Under a spraying drone, a leg tube and a tank rail run side by side and must be clamped together. A lower clamp half is already in place; this is the upper half. The datum is the point midway between the two tubes, in the plane of their axes.

- Both tubes are 17.46 mm across, parallel, with their axes 28 mm apart.
- The lower half reaches from 12.5 mm to 0.5 mm below the datum and has an M5 thread at the middle, right through.
- Tank, liquid and batteries weigh 16.3 kg, and full thrust doubles their load. One corner then pulls with 80 N, 49 mm outboard of this clamp; the next clamp is 38 mm inboard. This one takes 80 x 87 / 38 = 183 N.
- The tubes must be gripped without play and assembled from above.
- It is rinsed after use and may meet pesticide.
- 800 a year are wanted.

One screw between the tubes can grip both, so the part is a small bridge. It is milled from 6061-T6, 50 mm long, 12 mm wide and 12 mm high, and then anodised against rinse water and pesticide.

Two half-round seats of 17.5 mm diameter fit the tubes closely. The underside stops 0.5 mm above the datum, which with the lower half leaves a 1 mm gap for the squeeze. Over each tube 3.75 mm of metal remains, enough for 183 N.

The middle has a 5.5 mm hole with a counterbore 9 mm across and 5.5 mm deep. It sinks the head of an M5 socket screw. From that seat a 16 mm screw reaches 9 mm below the datum, so 8.5 mm of it is in the lower half's thread. The upper corners are rounded to 4 mm.

The model, in build123d:

```python
"""Clamp top."""

from build123d import *

CLEAR = {3: 3.4, 4: 4.5, 5: 5.5}
SPLIT = 1
HIP = (147, 135, 338)
RAIL_X = 119
TWIN_PITCH = HIP[0] - RAIL_X
TWIN_L = 50
TWIN_T = 12
TWIN_H = 12.5
TWIN_BORE = 17.5
TWIN_HEAD_D, TWIN_HEAD_DEPTH, TWIN_CORNER = 9, 5.5, 4


def twin_half(height):
    """A half of the clamp that holds leg tube and tank rail side by side; the tubes run along y."""
    with BuildSketch(Plane.XZ) as half:
        with Locations((0, SPLIT / 2)):
            Rectangle(TWIN_L, height - SPLIT / 2, align=(Align.CENTER, Align.MIN))
        fillet(half.vertices().group_by(Axis.Y)[-1], TWIN_CORNER)
        with GridLocations(TWIN_PITCH, 0, 2, 1):
            Circle(TWIN_BORE / 2, mode=Mode.SUBTRACT)
    return half.sketch


with BuildPart() as top:
    extrude(twin_half(TWIN_H), amount=TWIN_T / 2, both=True)
    with Locations((0, 0, TWIN_H)):
        CounterBoreHole(CLEAR[5] / 2, TWIN_HEAD_D / 2, TWIN_HEAD_DEPTH)

result = top.part
```
